Design the conducting frame that holds the paste of a negative battery plate and carries up to 43 A from it. Heights are from the plate's foot. The finished plate has 5 mm between separators that are 186 mm wide and 459 mm tall, and it should stay well inside their edges. It faces positive tubes that fill a width of 163 mm from 9 to 414 mm. It stands on ribs 3.7 mm wide at the top, 69 mm either side of centre, in a box 188 mm long in which it may slide sideways. A lug 20 mm wide and 5 mm thick, centred 25 mm off the middle, ends at 481 mm, where a strap grips its last 6 mm. On the outer plates, packers press between 431 and 440 mm. The plate lives in sulfuric acid. The yearly number is 140,000.

Lead with 2% antimony casts well and stands the acid. The grid is die cast, parted through its mid-plane, with 3 degrees of draft both ways.

The frame is 164 mm wide, about as wide as the positive it faces, which leaves 11 mm of separator beyond each edge. A 10 mm top bar, from 430 to 440 mm, collects the current and gives the packers solid metal to press on. The lug's 100 mm² carries 43 A at under 0.5 A/mm².

Seven uprights and 27 rungs hold the paste. They are diamonds in section, so they leave the die easily, and only 4 and 3 mm thick in a 5 mm plate, so the paste closes over them and keys itself in.

Two feet stand on the outer ribs. The plate can slide nearly 12 mm either way in its box, so each foot is 26 mm wide and still rests on its rib at the end of that shift.

CAD program (CadQuery, mm):

```python
"""Negative grid."""

import math

import cadquery as cq

RIBS = 4
RIB_PITCH = 46
NEGATIVE_W, PLATE_H = 164, 440
LUG_X, LUG_W, LUG_H = 25, 20, 41
CAST_DRAFT = 3
TOP_BAR_H = 10
NEGATIVE_T, FRAME_W, FOOT_W, FOOT_H = 5, 3, 26, 8  # the feet stay on their ribs with the plate against either wall
UPRIGHTS, UPRIGHT_W, UPRIGHT_T = 7, 3.2, 4  # the negative grid's wires
RUNGS, RUNG_W, RUNG_T = 27, 2.4, 3
TUBE_TOP = PLATE_H - TOP_BAR_H
WINDOW_W, WINDOW_H = NEGATIVE_W - 2 * FRAME_W, TUBE_TOP - FOOT_H - FRAME_W
WINDOW_Z = TUBE_TOP - WINDOW_H / 2


def slab(width, height, thick):
    """An upright plate, drafted both ways from the parting in its middle."""
    half = cq.Workplane("XZ").rect(width, height).extrude(thick / 2, taper=CAST_DRAFT)
    return half.mirror("XZ", union=True)


def opening(width, height, thick):
    """The cutter for an opening, widening both ways from the parting."""
    flare = thick * math.tan(math.radians(CAST_DRAFT))
    half = (
        cq.Workplane("XZ", origin=(0, thick / 2, 0))
        .rect(width + flare, height + flare)
        .extrude(thick / 2, taper=CAST_DRAFT)
    )
    return half.mirror("XZ", union=True)


def diamond(across, along):
    return [(across / 2, 0), (0, along / 2), (-across / 2, 0), (0, -along / 2), (across / 2, 0)]


def lug(thick):
    """Origin at its tip."""
    height = LUG_H + TOP_BAR_H / 2
    return slab(LUG_W, height, thick).translate((0, 0, -height / 2))


def window():
    """The room inside the negative grid's frame."""
    return opening(WINDOW_W, WINDOW_H, NEGATIVE_T).translate((0, 0, WINDOW_Z))


def lattice():
    """Diamond wires, thinner than the frame so that the paste closes over them."""
    upright_l, rung_l = WINDOW_H + FRAME_W, WINDOW_W + FRAME_W
    uprights = (
        cq.Workplane("XY", origin=(0, 0, WINDOW_Z - upright_l / 2))
        .placeSketch(
            cq.Sketch()
            .rarray(WINDOW_W / (UPRIGHTS + 1), 1, UPRIGHTS, 1)
            .polygon(diamond(UPRIGHT_W, UPRIGHT_T))
        )
        .extrude(upright_l)
    )
    rungs = (
        cq.Workplane("YZ", origin=(-rung_l / 2, 0, WINDOW_Z))
        .placeSketch(
            cq.Sketch()
            .rarray(1, WINDOW_H / (RUNGS + 1), 1, RUNGS)
            .polygon(diamond(RUNG_T, RUNG_W))
        )
        .extrude(rung_l)
    )
    return uprights.union(rungs)


# the gap between the feet runs out through the bottom edge
foot_gap = opening((RIBS - 1) * RIB_PITCH - FOOT_W, 2 * FOOT_H, NEGATIVE_T)

result = (
    slab(NEGATIVE_W, PLATE_H, NEGATIVE_T)
    .translate((0, 0, PLATE_H / 2))
    .cut(foot_gap)
    .union(lug(NEGATIVE_T).translate((LUG_X, 0, PLATE_H + LUG_H)))
    .cut(window())
    .union(lattice())
)
```
